Twelve stator coils have to be joined into three phases, with four coils in series in each and the phases in star, and connected to the supply in very little height. Please design the board for it. The current is 1.4 A, 4.4 A in peaks, at up to 340 V effective, which a 400 V class drive makes from pulses of 566 V.

The origin is the motor's axis, y up. Each coil offers two 1 mm pins at radius 32.8, 2.5 to either side of its centreline; the centrelines start at 15° and repeat every 30°. The pins stand 2.2 above the surface on which the board rests.

The frame's bore is 74. At the top, the plastic outlet for the supply cores reaches in to 34.8 above the axis, 15.2 wide, at the board's height. A bearing hub 34.3 across passes through the middle, and resin must cover the inner edge out from a 35.7 bore.

Four insulated cores, 1.5 across and 6.3 wide in a row, come down from the top at the board's own height and turn to the rear by about radius 30. Three of them then arch over and are soldered from behind near the top, with 0.5 mm2 of copper each. We need 20,000 a year, good for 120 °C.

A ring of FR4 reaches all 24 pins directly and replaces hand-made joints between the coils. It is an etched and routed board, 1.2 mm thick, which leaves 1 mm of pin above it for solder.

The outside is 68.8 mm: 0.9 mm beyond the outermost holes and 2.6 mm inside the frame. Beside the notch it stays 0.6 mm under the cores' outlet. The inside is 37 mm, which leaves 0.65 mm for resin before the 35.7 mm bore.

The pin holes are 1.4 mm, so 24 pins from twelve separate bobbins still find their way in. The three supply holes have the same size and lie near the top, at x -9, 0 and 9 mm, 19.5 to 21.2 mm above the axis. That gives the cores room to arch over.

The cores arrive at the board's own height, so it has a notch at the top, 7 mm wide and down to 29 mm from the axis. Between the notch and the nearest pin holes 1.8 mm of board remains.

A bare board would join nothing, so this one has tracks on both sides, 1 mm wide in 35 µm copper and at least 1.5 mm apart, and plated holes. The 1.2 mm includes the copper, and the hole sizes are those after plating. The tracks join each supply hole to the start of its phase's first coil, every third coil in series, finish to start, and the last ends of the three phases in star. The first coils of V, W and U are those at 105°, 135° and 165°.

On the front, short tracks lead inward from the pins and outward from the supply holes. On the rear, each phase has its own circle, 29.7 mm from the axis for V, 24.5 mm for W and 27.1 mm for U, so no tracks cross on either side. The star lies in a gap of V's circle. 25 plated holes of 0.6 mm join the two sides. On the rear only W's track passes below the notch, 4 mm from it.

The part in CadQuery (millimetres):

```python
"""Connection board."""

import math
import cadquery as cq

SLOTS = 12
PITCH = 360 / SLOTS
PIN_R, PIN_SPAN = 32.7, 5
LINK_OD, LINK_ID, BOARD_T = 68.8, 37, 1.2  # connection board
LINK_HOLE = 1.4
LINK_NOTCH_W, LINK_NOTCH_AT = 7, 29
PHASE_PADS = {"U": (-9, 19.5), "V": (0, 21.2), "W": (9, 19.5)}
TRACK_W, COPPER_T = 1, 0.035
PAD_D, VIA_PAD_D, VIA_HOLE = 2, 1.2, 0.6
V_R, W_R, U_R = TRACK_R = 29.7, 24.5, 27.1  # circles of the rear tracks; coils 3, 4 and 5, counted from 0, come first in V, W and U
PIN_ANGLE = math.degrees(math.atan2(PIN_SPAN / 2, PIN_R))  # from a coil's centreline to its pins


def polar(radius, degrees):
    return radius * math.cos(math.radians(degrees)), radius * math.sin(math.radians(degrees))


def turned(point, degrees):
    c, s = polar(1, degrees)
    return point[0] * c - point[1] * s, point[0] * s + point[1] * c


def round_the_stator(points):
    """The points of one coil, repeated for all twelve."""
    return [turned(p, PITCH * (k + 0.5)) for k in range(SLOTS) for p in points]


def pin_places():
    """Start and finish pin of each coil in turn."""
    return round_the_stator([(PIN_R, -PIN_SPAN / 2), (PIN_R, PIN_SPAN / 2)])


def start(k):
    """The angle of a coil's start pin."""
    return PITCH * (k + 0.5) - PIN_ANGLE


def finish(k):
    """The angle of a coil's finish pin."""
    return PITCH * (k + 0.5) + PIN_ANGLE


def pad_angle(phase):
    x, y = PHASE_PADS[phase]
    return math.degrees(math.atan2(y, x))


holes = [*pin_places(), *PHASE_PADS.values()]
# Where the front track of each pin ends; the finishes of coils 0, 1 and 2 meet in star on V's circle
turns = [polar(r, a) for k in range(SLOTS) for r, a in ((TRACK_R[k % 3], start(k)), (TRACK_R[k % 3] if k > 2 else V_R, finish(k)))]
u_turn, w_turn = polar(U_R, pad_angle("U")), polar(W_R, pad_angle("W"))
bend = turns[2 * 3]  # V's supply stays on the front and only bends here, at the start of coil 3
vias = [p for p in (*turns, u_turn, w_turn) if p != bend]
front_tracks = list(zip(holes, [*turns, u_turn, bend, w_turn]))
# Rear tracks as (radius, from, to): finish to start of every third coil, the star, and the supply of W and U
rear_tracks = [*[(TRACK_R[k % 3], finish(k), start(k + 3)) for k in range(3, SLOTS)],
               (V_R, finish(0), finish(2)), (W_R, pad_angle("W"), start(4)), (U_R, pad_angle("U"), start(5))]


notch = (
    cq.Workplane("XY")
    .center(0, LINK_OD / 2)
    .rect(LINK_NOTCH_W, LINK_OD - 2 * LINK_NOTCH_AT)
    .extrude(BOARD_T)
    .edges("|Z")
    .fillet(1)
)
board = (
    cq.Workplane("XY", origin=(0, 0, COPPER_T))
    .circle(LINK_OD / 2)
    .circle(LINK_ID / 2)
    .extrude(BOARD_T - 2 * COPPER_T)
    .cut(notch)
)

# Copper on the front
front = (
    cq.Workplane("XY")
    .pushPoints(holes)
    .circle(PAD_D / 2)
    .pushPoints([*vias, bend])
    .circle(VIA_PAD_D / 2)
    .extrude(COPPER_T)
)
for (x0, y0), (x1, y1) in front_tracks:
    track = (
        cq.Workplane("XY")
        .rect(math.hypot(x1 - x0, y1 - y0), TRACK_W)
        .extrude(COPPER_T)
        .rotate((0, 0, 0), (0, 0, 1), math.degrees(math.atan2(y1 - y0, x1 - x0)))
        .translate(((x0 + x1) / 2, (y0 + y1) / 2, 0))
    )
    front = front.union(track)

# Copper on the rear
rear_plane = cq.Plane.XY(origin=(0, 0, BOARD_T - COPPER_T))
rear = (
    cq.Workplane(rear_plane)
    .pushPoints(holes)
    .circle(PAD_D / 2)
    .pushPoints(vias)
    .circle(VIA_PAD_D / 2)
    .extrude(COPPER_T)
)
for r, a, b in rear_tracks:
    inner, outer, middle = r - TRACK_W / 2, r + TRACK_W / 2, (a + b) / 2
    track = (
        cq.Workplane(rear_plane)
        .moveTo(*polar(inner, a))
        .threePointArc(polar(inner, middle), polar(inner, b))
        .lineTo(*polar(outer, b))
        .threePointArc(polar(outer, middle), polar(outer, a))
        .close()
        .extrude(COPPER_T)
    )
    rear = rear.union(track)

# Plated holes, at their finished size
drills = (
    cq.Workplane("XY")
    .pushPoints(holes)
    .circle(LINK_HOLE / 2)
    .pushPoints(vias)
    .circle(VIA_HOLE / 2)
    .extrude(BOARD_T)
)

result = board.union(front).union(rear).cut(drills)
```
